- Job: hold the two centre plates of a spraying drone 40 mm apart. Four posts also anchor the canopy and two carry the rear panel; one part must do both.
- Datum: the lower plate's top face, on the post's upright axis.
- Plates: 3 mm thick, each with a 3.4 mm hole on the axis for an M3 x 8 screw.
- Canopy fastener: a press-in receptacle, 8 mm across plus 0.04 mm for the press fit, and 10 mm long, lying level at 25 mm height. Its mouth is 6 mm from the axis.
- Rear panel: 1.5 mm sheet with its inner face 6 mm from the axis, held by an M3 x 8 screw at 14 mm height.
- Load: under 10 N of canopy pull, plus screw clamping.
- Wet with spray and wash water.
- 1,200 a year.

Both side fittings need a flat face 6 mm from the axis, so I start from 12 mm square bar in 6061 and saw it to 40 mm. The rest is drilling, reaming and tapping in a jig, and the bar needs no milling.

Each end is tapped M3, 7 mm deep and drilled 8.5 mm. The plate screws enter 5 mm. The upper drilling ends just under 2 mm above the receptacle's hole, so the two do not meet.

The 8 mm cross hole at 25 mm height leaves 2 mm of wall on each side, ample for a pull of under 10 N. It is reamed to 8 H7, which keeps at least 0.025 mm of the press fit; a drilled hole can come out 0.1 mm wide, and the receptacle would sit loose. The M3 cross hole at 14 mm is tapped right through. Every post gets both cross holes: one unused hole costs less than a second part to make and stock. Anodising protects the bar from spray.

CAD program (build123d, mm):

```python
"""Post. Spaces the plates; its side holes (+x) take a receptacle for the canopy, or a screw of the rear panel."""

from build123d import *

PITCH = {3: 0.5, 4: 0.7, 5: 0.8}
SHALLOW_M3 = (7, 8.5)
PLATE_GAP = 40
POST, POST_STUD_Z, POST_SCREW_Z, RECEPTACLE = 12, 25, 14, (8, 10, 3)  # the last: across, long, its front wall


def half_section(points, axis=Axis.Z):
    """The closed half section of a round piece, ready to revolve about Z or X."""
    plane = Plane.XZ if axis == Axis.Z else Plane((0, 0, 0), x_dir=(0, 1, 0), z_dir=(0, 0, -1))
    with BuildSketch(plane) as sketch:
        with BuildLine():
            for a, b in zip(points, [*points[1:], points[0][:2]]):
                if len(b) == 3:
                    RadiusArc(a[:2], b[:2], b[2])
                else:
                    Line(a[:2], b)
        make_face()
    return sketch.sketch


def tapped(d, depth, drilled=0, pitch=None):
    """A tapped hole down from z = 0, with its core drilled further."""
    core = (d - (pitch or PITCH[d])) / 2
    rest = [(core, -depth), (core, -drilled), (0, -drilled - 0.6 * core)] if drilled else [(0, -depth)]
    with BuildPart() as hole:
        revolve(half_section([(0, 1), (d / 2, 1), (d / 2, -depth), *rest]), Axis.Z)
    return hole.part


def facing(at, way):
    """A place whose z points the given way."""
    return Plane(at, z_dir=way).location


UP = (Align.CENTER, Align.CENTER, Align.MIN)
FLIP = Rot(180, 0, 0)

with BuildPart() as part:
    Box(POST, POST, PLATE_GAP, align=UP)
    with Locations(Pos(0, 0, PLATE_GAP), FLIP):
        add(tapped(3, *SHALLOW_M3), mode=Mode.SUBTRACT)
    with Locations(facing((POST / 2, 0, POST_SCREW_Z), (1, 0, 0))):
        add(tapped(3, POST), mode=Mode.SUBTRACT)
    with Locations(facing((POST / 2, 0, POST_STUD_Z), (1, 0, 0))):
        Hole(RECEPTACLE[0] / 2)

result = part.part
```
